The wrist body joins a robot's bend reducer to its tool-turning gears. Datum: where the horizontal bend axis crosses the upright tool axis.

- Reducer: a 70 mm disc, its face 61 mm to one side, six M4 threads on a 59 mm circle, and on the same circle, straight above the bend axis, a hole for a 4 mm locating pin. Three screw heads, within a 45.5 mm circle, stand 2.8 mm out of its face.
- Forearm: its rim, 64 mm to the same side, has a 6 mm wide notch 43 to 61 mm above the bend axis. A gauge key across it and a like notch in the body sets the joint's zero.
- Gear housing below: face 62 mm down, 78 mm spigot, six M4 screws on a 95 mm circle, and on the same circle, on the side away from the reducer, a hole for a 4 mm locating pin.
- Ring gear on the tool axis: 72 mm across, its stack reaching up to 47.2 mm below datum. Its 40 mm neck runs in a 47 × 4 mm seal.
- Upright pinion shaft, 42 mm toward the reducer, with a 19 × 6 mm bearing whose lower face is 30 mm down. A 36.5 mm bevel wheel on it lies just below datum.

A 20 mm torch cable arrives from behind and drops down the tool axis; keep its way open. Peak torque about the bend axis is 39 N m. Dusty workshop, greased gears, 1,200 a year, no dies.

The cable needs the middle, so the body is an elbow: a round hub against the reducer on one side, and a ring below round the tool axis. The space above the ring stays open.

It is sand-cast in A356, light at the end of the arm and needing no die. A core forms the start of the bevel chamber, and the seats are machined from three sides.

- A 70 mm recess, 2 mm deep, centres the body on the reducer. Six M4 screws hold it; at only 3 kN each, friction carries 6 × 3,000 × 0.15 × 0.0295 = 80 N m, twice the peak.
- The 43 mm bevel chamber opens toward the reducer, so the wheel goes in from there. It clears the wheel by about 1.2 mm at its floor.
- The 78 mm gear chamber takes the housing's spigot and leaves 3 mm round the ring gear.
- Pinion bearing, seal and gear chamber are bored from the same lower side, which keeps the gear centres true.

The model, in FreeCAD:

```python
"""Wrist body."""

import math
import FreeCAD as App
import Part
from FreeCAD import Vector

DRAFT = 1.5
LEAN = math.tan(math.radians(DRAFT))
PITCH, CLEARANCE, CAP_HEAD = 0.7, 4.5, 7  # M4
GAUGE_KEY, NOTCH_DEPTH = 6, 2  # zero marks
J5_NOTCH = (43, 61)
LEAD_IN = 0.5


def pos(x, y, z):
    return App.Placement(Vector(x, y, z), App.Rotation())


def top(z, x=0, y=0):
    return pos(x, y, z)


def under(z, x=0, y=0):
    return App.Placement(Vector(x, y, z), App.Rotation(Vector(1, 0, 0), 180))


def near(y, x=0, z=0):
    return App.Placement(Vector(x, y, z), App.Rotation(Vector(1, 0, 0), 90))


def far(y, x=0, z=0):
    return App.Placement(Vector(x, y, z), App.Rotation(Vector(1, 0, 0), -90))


def polar(r, angle):
    return r * math.cos(math.radians(angle)), r * math.sin(math.radians(angle))


def ring(pcd, count, start=0):
    return [polar(pcd / 2, start + 360 * k / count) for k in range(count)]


def placed(face, points, piece):
    return [piece.transformed((face * pos(x, y, 0)).toMatrix()) for x, y in points]


def outline(corners):
    """A face through corners (x, y) or (x, y, radius), counterclockwise."""
    points, turns = [Vector(c[0], c[1], 0) for c in corners], []
    for k, (p, corner) in enumerate(zip(points, corners)):
        r = corner[2] if len(corner) > 2 else 0
        a, b = (points[k - 1] - p).normalize(), (points[(k + 1) % len(points)] - p).normalize()
        half = a.getAngle(b) / 2
        turns.append((p + a * (r / math.tan(half)), p + (a + b).normalize() * (r / math.sin(half) - r), p + b * (r / math.tan(half))) if r else (p,))
    edges = []
    for before, turn in zip(turns[-1:] + turns, turns):
        if (turn[0] - before[-1]).Length > 1e-6:
            edges.append(Part.LineSegment(before[-1], turn[0]).toShape())
        if len(turn) > 1:
            edges.append(Part.Arc(*turn).toShape())
    return Part.Face(Part.Wire(edges))


def spun(profile, face=App.Placement()):
    """A body of revolution about the face's normal, from corners (radius, height) or (radius, height, fillet)."""
    section = outline(profile).transformed(near(0).toMatrix())
    return section.revolve(Vector(0, 0, 0), Vector(0, 0, 1), 360).transformed(face.toMatrix())


def slab(face, corners, height):
    return outline(corners).extrude(Vector(0, 0, height)).transformed(face.toMatrix())


def pocket(floor, d, height, points=((0, 0),)):
    """All above floor, to height, within a diameter."""
    return placed(floor, points, Part.makeCylinder(d / 2, height))


def seat(floor, d, height):
    """A bore that locates, with a lead-in this far above the floor."""
    r = d / 2
    return [spun([(0, 0), (r, 0), (r, height - LEAD_IN), (r + LEAD_IN, height), (0, height)], floor)]


def drilling(face, points, d, depth, thread=0, point=140):
    """Holes from the face down: d to depth, then the drill's point. thread: the tapped length of a thread d."""
    r = d / 2
    core = round(d - PITCH, 1) / 2 if thread else r
    step = [(core, -thread), (r, -thread)] if thread else []
    tip = core * math.tan(math.radians(90 - point / 2))
    return placed(face, points, spun([(0, -depth - tip), (core, -depth), *step, (r, 0), (0, 0)]))


def tapped(face, points, m, length):
    return drilling(face, points, m, length + 2 * PITCH, length)


def zero_notch(face, radii, r=GAUGE_KEY / 2):
    """A notch across a joint's rim. Both links have it between the same radii, so a straight gauge key goes home only when the axis stands at zero."""
    corners = [(-r, radii[0], r), (r, radii[0], r), (r, radii[1], r), (-r, radii[1], r)]
    return [slab(face * pos(0, 0, -NOTCH_DEPTH), corners, NOTCH_DEPTH)]


def eased(rows, count):
    """Rows at even steps, on curves that pass through the given ones and never overshoot them."""
    rates = [[(v - u) / (b[0] - a[0]) for u, v in zip(a, b)] for a, b in zip(rows, rows[1:])]
    slopes = [rates[0], *([2 * p * q / (p + q) if p * q > 0 else 0 for p, q in zip(a, b)] for a, b in zip(rates, rates[1:])), rates[-1]]
    for i in range(count):
        s = rows[0][0] + (rows[-1][0] - rows[0][0]) * i / (count - 1)
        k = max(j for j in range(len(rates)) if rows[j][0] <= s)
        h = rows[k + 1][0] - rows[k][0]
        t = (s - rows[k][0]) / h
        yield [(1 + 2 * t) * (1 - t) ** 2 * a + t * (1 - t) ** 2 * h * p + t * t * (3 - 2 * t) * b + t * t * (t - 1) * h * q
               for a, b, p, q in zip(rows[k], rows[k + 1], slopes[k], slopes[k + 1])]


def sculpted(face, rows):
    """A loft along the face's normal, drafted both ways from v = 0.
    Rows: (height, u0, u1, v0, v1, radius at v0, radius at v1)."""
    sections = []
    for h, u0, u1, v0, v1, r0, r1 in eased(rows, 2 * len(rows) + 1):
        corners = [(u0 - v0 * LEAN, v0, r0), (u1 + v0 * LEAN, v0, r0), (u1, 0), (u1 - v1 * LEAN, v1, r1), (u0 + v1 * LEAN, v1, r1), (u0, 0)]
        sections.append(outline(corners).OuterWire.transformed((face * pos(0, 0, h)).toMatrix()))
    return Part.makeLoft(sections, True, False, False, 8)


def drum(face, r, h0, h1, edges=(0, 0)):
    """A cast drum that lies in the parting: its ends fall away both ways along the face's x, and are rounded by edges."""
    side = r + 5
    roof = [(0, h0), (side, h0 + side * LEAN), (side, h1 - side * LEAN), (0, h1), (-side, h1 - side * LEAN), (-side, h0 + side * LEAN)]
    quarter = App.Placement(Vector(0, 0, 0), App.Rotation(Vector(0, 0, 1), 90))
    body = spun([(0, h0 - 0.1), (r, h0 - 0.1, edges[0]), (r, h1 + 0.1, edges[1]), (0, h1 + 0.1)], quarter)
    body = body.common(slab(near(side), roof, 2 * side))
    return body.Solids[0].transformed(face.toMatrix())


ALONG_ARM = App.Placement(Vector(0, 0, 0), App.Rotation(Vector(0, 0, 1), -90))  # u outward, v forward
WRIST_FACE_Y, J5_OUTPUT_Y = -63, -61
J6_RADIUS, J6_TOP, J6_SPLIT = 54, -40, -62


def wrist_skin():
    skin = spun([(0, 15), (31, 20, 20), (48, 31, 12), (50, 60), (0, 60)], near(0))
    skin = skin.fuse(drum(near(0), 51, 56, 4 - WRIST_FACE_Y))
    skin = skin.fuse(drum(top(0), J6_RADIUS, J6_SPLIT - 4, J6_TOP, (0, 7)))
    skin = skin.fuse(sculpted(ALONG_ARM, [(J6_SPLIT + 4, 10, 44, -28, 28, 12, 12), (-42, 14, 58, -38, 38, 13, 13), (-14, 28, 59, -42, 42, 10, 10)]))
    return skin.fuse(drum(top(0, 0, -42), 15, J6_SPLIT - 3, -30))


def wrist_room():
    return drum(near(0), 19, 25, 100)


BORE_SEAL = (40, 47, 4)
J5_OUTPUT = 70
WRIST_SCREWS, WRIST_GRIP = ring(59, 6), 28
WRIST_DOWEL = ring(59, 1, 90)
DOWEL, DOWEL_DEPTH = 4, 8 / 2 + 0.6
PINION_OUTER_RING = (11.4, 19, 6)
SLIDING = 0.02
PINION_WAVE_WASHER = (15.3, 18.6, 0.25, 1)
UPRIGHT_BEARINGS = (-67, -30)
J6_MODULE = 0.8
J6_PINION_TEETH = 17
J6_RING_TEETH = 88
PINION_Y = -J6_MODULE * (J6_PINION_TEETH + J6_RING_TEETH) / 2
GEAR_ROOF = -46.5
J6_HOUSING_SCREWS = ring(95, 6)
J6_HOUSING_REACH = 20 - 12 + 2 * PITCH
J6_HOUSING_DOWEL = ring(95, 1, -90)
GEAR_CHAMBER = 78
GEAR_DEPTH, PINION_FLOOR = GEAR_ROOF - J6_SPLIT, UPRIGHT_BEARINGS[1] + PINION_OUTER_RING[2] + PINION_WAVE_WASHER[3]
WRIST_CUTS = {
    "J5 face": pocket(near(WRIST_FACE_Y), 108, 6),
    "J5 seat": seat(near(J5_OUTPUT_Y), J5_OUTPUT, 2),
    "bevel chamber": pocket(near(-22.5), 43, 38.5),
    "screw holes": drilling(near(J5_OUTPUT_Y), WRIST_SCREWS, CLEARANCE, 29),
    "J6 face": pocket(under(J6_SPLIT), 2 * J6_RADIUS + 12, 5),
    "gear chamber": seat(under(GEAR_ROOF), GEAR_CHAMBER, GEAR_DEPTH),
    "seal seat": seat(under(GEAR_ROOF + BORE_SEAL[2]), BORE_SEAL[1], BORE_SEAL[2]),
    "spindle bore": pocket(under(J6_TOP + 6), 41, 10),
    "pinion chamber": pocket(under(GEAR_ROOF, 0, PINION_Y), 21, GEAR_DEPTH),
    "pinion bearing seat": seat(under(PINION_FLOOR, 0, PINION_Y), PINION_OUTER_RING[1] + SLIDING, PINION_FLOOR - GEAR_ROOF),
    "shaft way": pocket(under(-18, 0, PINION_Y), 13, 6),
    "room for the plate screws": pocket(near(J5_OUTPUT_Y + 3.5), 47, 3.5),
    "J5 dowel hole": drilling(near(J5_OUTPUT_Y), WRIST_DOWEL, DOWEL, DOWEL_DEPTH),
    "housing dowel seat": drilling(under(J6_SPLIT), J6_HOUSING_DOWEL, DOWEL, DOWEL_DEPTH),
    "zero notch": zero_notch(near(WRIST_FACE_Y), J5_NOTCH),
    "housing threads": tapped(under(J6_SPLIT), J6_HOUSING_SCREWS, 4, J6_HOUSING_REACH),
    "counterbores": pocket(far(J5_OUTPUT_Y + WRIST_GRIP), CAP_HEAD + 1, 20, WRIST_SCREWS)}

wrist = wrist_skin().cut(wrist_room())
wrist = wrist.cut([cutter for cutters in WRIST_CUTS.values() for cutter in cutters])

result = wrist.removeSplitter()
Part.show(result)
```
